- Turns a servo's swing into the stroke of a bait-release pin, inside a small sealed housing.
- Datum: the servo's axis, z = 0 at the crank's underside.
- Servo output: 20-tooth spline, 4.8 mm outside and 2.8 long, with an M2 thread in its end. Stall torque is 0.3 N·m.
- The crank is held on by an M2 pan-head screw with a washer 6.5 x 0.5; together they stand 2.1 mm high.
- A link 1.5 thick and 5.2 wide turns on a shoulder screw with an M2 thread 3.1 long. It sweeps over the screw that holds the crank. It is 13 mm between centres, and its far end moves with the pin, level, 4.4 mm below the servo's axis.
- The pin must travel at least 10 mm in a swing of 140°, symmetrical about straight down.
- The housing's floor is 8.6 mm below the axis.
- 4,000 a year.

A 10 mm stroke in 140° needs a radius of 10/(2 sin 70°) = 5.3 mm. I take 5.5, which gives 10.3. The tip is rounded to 2.6 mm, so it reaches 8.1 and clears the floor by 0.5.

The link must pass over the crank's own screw. So the crank is 5.4 mm thick: 3 mm of spline, then a recess 6.8 across and 2.4 deep in which screw and washer disappear. The hub's radius of 4.5 leaves 1.1 mm of wall round the recess, and there is as much again between the recess and the link screw's thread.

At stall in mid-swing the link pulls with 0.3/0.0055 = 55 N. It pulls hardest if the pin jams while the crank is swung toward it: the link then slopes by 11.2°, its lever is only 5.5 cos 81.2° = 0.84 mm, and without friction the pull is 0.3/0.00084 = 357 N. Over the 3.1 mm of M2 thread that is a mean of 357/(2 · 3.1) = 58 MPa, which the aluminium bears. The screw is weaker: the link pulls it 0.8 mm above the crank's face, and 357 · 0.8 = 286 N·mm on its 1.5 mm core would be some 850 MPa, more than stainless steel 316 bears. Only its shoulder, drawn tight against the crank, can take that bending. On the spline, 130 N at the teeth spreads over about 15 mm², or 9 MPa, within what aluminium 6061 bears. That is the torque alone. In the jam the link also pulls 4.8 mm above the middle of the spline and tilts the crank: 357/(4.8 · 2.8) + 6 · 357 · 4.8/(4.8 · 2.8²) = 27 + 273 = 300 MPa at the spline's upper edge, over the 276 at which 6061-T6 yields. Friction and the crank's screw relieve it by an amount I haven't reckoned. So before the series is milled, a sample must be stalled with its pin blocked at that end, and then show no bent link screw and no play on the spline.

It is milled from flat bar, and the spline is broached through.

The model, in CadQuery:

```python
"""Crank."""

from math import acos, cos, degrees, radians, sin
import cadquery as cq


def polar(r, angle):
    return r * cos(radians(angle)), r * sin(radians(angle))


CRANK_R = 5.5
CRANK_T = 5.4
SPLINE_H = 3
CRANK_RECESS = 6.8


def serration():
    """The servo's 20-tooth, 4.8 mm output spline."""
    return [polar(2.4 - 0.25 * (k % 2), 9 * k) for k in range(40)]


def crank_outline():
    hub, tip = 4.5, 2.6
    lean = degrees(acos((hub - tip) / CRANK_R))
    hub_x, hub_y = polar(hub, lean)
    tip_x, tip_y = polar(tip, lean)
    return (
        cq.Workplane("XY")
        .moveTo(hub_x, hub_y)
        .threePointArc((-hub, 0), (hub_x, -hub_y))
        .lineTo(CRANK_R + tip_x, -tip_y)
        .threePointArc((CRANK_R + tip, 0), (CRANK_R + tip_x, tip_y))
        .close()
    )


recess = (
    cq.Workplane("XY", origin=(0, 0, SPLINE_H))
    .circle(CRANK_RECESS / 2)
    .extrude(CRANK_T - SPLINE_H)
)

crank = (
    crank_outline()
    .polyline(serration())
    .close()
    .moveTo(CRANK_R, 0)
    .circle(1)
    .extrude(CRANK_T)
    .cut(recess)  # the link swings over the sunk screw
)

result = crank
```
